- Hub of a rocking axle beam on a transfer cart: it carries two plain bushes that turn on a fixed 60 mm pin, 1° each way.
- Datum: middle of the hub on the pin's axis, which runs along the cart.
- Each bush is 70.06 mm outside and 60 mm long, with an 85 x 5 mm collar that stays outside the hub.
- Fixed plates face the hub at 125 mm to each side. Leave at least 8 mm at each end for collar and spacing rings.
- The hub is welded into two upright webs, 15 mm thick, inner faces at 63 mm to each side.
- The beam's floor is 54 mm below the axis, its roof 61 mm above. A 30 mm hole in the roof, over the middle, admits a grease gun to an M6 nipple.
- Worst load on one bush: 116 kN, when the wheels are blocked at full pull.
- 30 a year; dusty floor.

Both bushes must be in line after welding, so one tube carries them through both webs. It is turned from S235 tube, 90 mm outside and 232 mm long. That leaves 9 mm at each end, and 16 mm above it for the nipple.

The 70 mm bore is finished from both ends after the beam is welded, because the weld heat would distort a finished seat. The wall is 10 mm. With 116 kN acting about 18 mm outside the web's middle, 2.1 kN m on 45 cm³ gives 46 MPa.

The 112 mm between the bushes forms a grease chamber. One M6 hole in the middle, facing up, fills it and feeds both bushes from their inner ends.

The part in OpenSCAD (millimetres):

```openscad
// Beam boss. The origin is the hub's middle; z runs along the pin, x points up.

$fn = 180;

BEAM_BOSS_D = 90;
BEAM_BOSS_L = 232;
BRONZE_D = 70;
EDGE = 1;
OIL_HOLE_D = 6;
OIL_HOLE_DEPTH = 12;
eps = 0.1;

// A turned ring's half section, with all four corners chamfered by edge.
module ring_section(bore, outside, z0, z1, edge) {
    ri = bore / 2;
    ro = outside / 2;
    polygon([
        [ri + edge, z0], [ro - edge, z0],
        [ro, z0 + edge], [ro, z1 - edge],
        [ro - edge, z1], [ri + edge, z1],
        [ri, z1 - edge], [ri, z0 + edge]
    ]);
}

difference() {
    rotate_extrude()
        ring_section(BRONZE_D, BEAM_BOSS_D, -BEAM_BOSS_L / 2, BEAM_BOSS_L / 2, EDGE);
    translate([BEAM_BOSS_D / 2 - OIL_HOLE_DEPTH, 0, 0])
        rotate([0, 90, 0])
            cylinder(d = OIL_HOLE_D, h = OIL_HOLE_DEPTH + eps);
}
```
